In a toy tank's 50 mm omni wheel, the outer row of four rollers is held between two halves that meet on the row's middle plane, and this is the half that faces outward. Each roller is 12.4 mm across and 20.4 long, may take 13 N, and turns on a 1.5 x 25 mm pin that lies in that plane, square to the radius and 18.8 mm from the wheel's axis, at 0, 90, 180 and 270 degrees. On the diagonals the other half has sockets 4.0 mm wide and 1.3 deep, 19.2 mm out, through which 2 x 5 self-tapping screws reach 2.7 mm past the joint, and on one diagonal a moulding stub 15.8 mm out. The wheel's inner row has the same rollers, turned by 45 degrees to stand at this row's gaps; only rollers may touch floor or wall, and 600,000 carriers are needed a year.

Four elbows stand in the corners between the rollers and trap the pins' ends in half-round seats. They begin 10.45 mm from each roller's middle, which leaves 0.25 mm beside the roller and holds 2.05 mm of pin. With 13 N at the roller's middle, each end bears 6.5 / (1.5 x 2.05) = 2.1 MPa. A load near one end of the tread makes that less than twice as much, still easy for ABS.

The elbows stop at a radius of 24.5 mm and stand 4.3 mm high. The rollers reach 25 and 6.2 mm, so they touch first both below and at the side. Below an elbow it is the inner row's roller that does so: this row's own treads reach only 22.8 mm down there.

A square plate, 1.5 mm thick, joins the elbows and clears the treads by 0.5 mm. Diagonal ribs stiffen it toward the hub. Spigots of 3.8 mm drop into the other half's sockets and carry the pilot holes, so each screw bites over 4 mm, its point included, and none shows outside. All four diagonals have a relief for the stub, so the halves fit whichever way round they meet. At this volume it is injection moulded.

The model, in build123d:

```python
"""Outer carrier."""

from functools import cache
from math import atan2, cos, hypot, radians, sin, tan
from build123d import *

SIDES = (-1, 1)
WALL = 1.5
DRAFT = 1.0
CORE_DRAFT = 0.6
PILOT = 1.55
ROLLER_AT = 18.8
ROLLER_PIN = 1.5
ROLLER_PIN_LONG = 25
HEAD_FROM, HEAD_R, HEAD_HIGH, WEB_HALF, WHEEL_SCREW_R = 10.45, 24.5, 4.3, 12.1, 19.2
HUB_D, HUB_RING, HUB_HOLE, HUB_HIGH, SPOKE_WIDE = 15.4, 9.6, 6, 3.6, 4.4
SPIGOT_D = 3.8
SPIGOT_HIGH = 1.3
RELIEF_AT, RELIEF_D, RELIEF_DEEP = 15.8, 2.2, 0.6


def toward(at, distance, angle):
    return at[0] + distance * cos(radians(angle)), at[1] + distance * sin(radians(angle))


def box(u0, u1, v0, v1, radius=0):
    return [(u0, v0, radius), (u1, v0, radius), (u1, v1, radius), (u0, v1, radius)]


def outline(corners, inset=0, plane=Plane.XY):
    """The face inside an outline with rounded corners, drawn in by inset."""
    points = [Vector(u, v) for u, v, _ in corners]
    if sum(a.cross(b).Z for a, b in zip(points, points[1:] + points[:1])) < 0:
        return outline(corners[::-1], inset, plane)
    bends = []
    for k, point in enumerate(points):
        come, go = (point - points[k - 1]).normalized(), (points[(k + 1) % len(points)] - point).normalized()
        turn = atan2(come.cross(go).Z, come.dot(go))
        tip = point + Vector(-come.Y - go.Y, come.X + go.X) * (inset / (1 + come.dot(go)))
        radius = corners[k][2] and max(corners[k][2] - (inset if turn > 0 else -inset), 0.3)
        reach = radius * tan(abs(turn) / 2)
        bends.append((tip - come * reach, radius and tip + (go - come).normalized() * (hypot(radius, reach) - radius), tip + go * reach))
    edges = []
    for (start, middle, end), following in zip(bends, bends[1:] + bends[:1]):
        edges += [Edge.make_three_point_arc(start, middle, end)] if corners[bends.index((start, middle, end))][2] else []
        edges.append(Edge.make_line(end, following[0]))
    return plane * Face(Wire(edges))


def tiers(rows, mode=Mode.ADD, plane=Plane.XY):
    """Lofts straight through rows of (outline, height, inset)."""
    loft([outline(corners, inset, plane.offset(z)) for corners, z, inset in rows], ruled=True, mode=mode)


def lean(z0, z1, draft=DRAFT):
    return abs(z1 - z0) * tan(radians(draft))


def pad(corners, z0, z1, draft=DRAFT, inset=0, mode=Mode.ADD, plane=Plane.XY):
    """Extrudes an outline from z0 to z1; it narrows toward z1 by the draft."""
    if draft:
        tiers([(corners, z0, inset), (corners, z1, inset + lean(z0, z1, draft))], mode, plane)
    else:
        extrude(outline(corners, inset, plane.offset(z0)), z1 - z0, dir=plane.z_dir, mode=mode)


def pocket(corners, z0, z1, draft=DRAFT, inset=0, plane=Plane.XY):
    pad(corners, z0, z1, draft, inset, Mode.SUBTRACT, plane)


def bosses(places, d, z0, z1, draft=CORE_DRAFT, mode=Mode.ADD, plane=Plane.XY):
    """Round bosses of diameter d at z0, which narrow toward z1 by the draft."""
    way, high, foot = plane.z_dir * (1 if z1 > z0 else -1), abs(z1 - z0), (Align.CENTER, Align.CENTER, Align.MIN)
    with Locations(*[Plane(plane.from_local_coords((u, v, z0)), plane.x_dir, way) for u, v in places]):
        if draft:
            Cone(d / 2, d / 2 - lean(z0, z1, draft), high, align=foot, mode=mode)
        else:
            Cylinder(d / 2, high, align=foot, mode=mode)


def holes(places, d, z0, z1, draft=0, plane=Plane.XY):
    bosses(places, d, z0, z1, draft, Mode.SUBTRACT, plane)


def pilots(places, mouth, floor, plane=Plane.XY):
    """Cored holes for self-tapping screws."""
    holes(places, PILOT + 0.05, mouth, floor, CORE_DRAFT, plane)


def turned(profile, mode=Mode.ADD):
    """Revolves a profile (r, z, radius) about the z axis."""
    revolve(outline(profile, 0, Plane.XZ), Axis.Z, mode=mode)


def ring_of(count, radius, start=0):
    return [toward((0, 0), radius, start + 360 * k / count) for k in range(count)]


CENTRE = [(0, 0)]
WHEEL_SCREWS, GATE_RELIEFS = ring_of(4, WHEEL_SCREW_R, 45), ring_of(4, RELIEF_AT, 45)
HEAD_PLAN = [(HEAD_FROM, 30, 0), (HEAD_FROM, WEB_HALF - 0.6, 0), (WEB_HALF - 0.6, HEAD_FROM, 0), (30, HEAD_FROM, 0), (30, 30, 0)]


@cache
def carrier_heads():
    """The four elbows between the rollers of half a row, on the row's middle plane."""
    with BuildPart() as head:
        turned([(12, 0, 0), (HEAD_R, 0, 0), (HEAD_R - 0.1, HEAD_HIGH, 3.6), (16.5, HEAD_HIGH, 2), (12, 2.8, 0)])
        pad(HEAD_PLAN, 0, HEAD_HIGH + 1, mode=Mode.INTERSECT)
        holes([toward((0, 0), HEAD_R + 0.9, 45 + side * 6.5) for side in SIDES], 2.9, 0, HEAD_HIGH, -2)
    with BuildPart() as heads:
        with PolarLocations(0, 4):
            add(head.part)
    return heads.part


def pin_seats(plane=Plane.XY):
    """Half of the seats of a row's four pins"""
    with Locations(plane), PolarLocations(ROLLER_AT, 4):
        Cylinder(ROLLER_PIN / 2 + 0.03, ROLLER_PIN_LONG + 0.4, rotation=(90, 0, 0), mode=Mode.SUBTRACT)


def screw_ends(plane=Plane.XY):
    """The half row that takes the screws' tips: its spigots locate the other half"""
    bosses(WHEEL_SCREWS, SPIGOT_D, 0, -SPIGOT_HIGH, 3, plane=plane)
    pilots(WHEEL_SCREWS, -SPIGOT_HIGH, 3.3, plane)
    pin_seats(plane)


def carrier_plate():
    add(carrier_heads())
    pad(box(-WEB_HALF, WEB_HALF, -WEB_HALF, WEB_HALF, 0.8), 0, WALL, 3)


with BuildPart() as carrier:
    carrier_plate()
    for turn in (45, -45):
        pad(box(-17, 17, -SPOKE_WIDE / 2, SPOKE_WIDE / 2), 0, HUB_HIGH - 0.3, 8, plane=Plane.XY.rotated((0, 0, turn)))
    bosses(CENTRE, HUB_D, 0, HUB_HIGH, 5)
    turned([(HUB_RING / 2 + 0.2, HUB_HIGH - 1.2, 0), (HUB_D / 2 - 1.6, HUB_HIGH - 1.2, 0), (HUB_D / 2 - 1.3, HUB_HIGH + 1, 0), (HUB_RING / 2 - 0.1, HUB_HIGH + 1, 0)], Mode.SUBTRACT)
    for turn in range(0, 360, 90):
        pocket(box(8.6, 14.5, -0.7, 0.7, 0.5), HUB_HIGH + 1, HUB_HIGH - 1, 5, plane=Plane.XY.rotated((0, 0, turn + 45)))
    bosses([toward(toward((0, 0), 10, turn), step, turn + 90) for turn in range(0, 360, 90) for step in (-2.4, 0, 2.4)], 1.5, WALL, WALL + 0.6, 10)
    holes(CENTRE, HUB_HOLE, 0, HUB_HIGH, -1)
    # Room for the other half's moulding stub, whichever way round the two are joined
    holes(GATE_RELIEFS, RELIEF_D, 0, RELIEF_DEEP, 5)
    screw_ends()

result = carrier.part
```
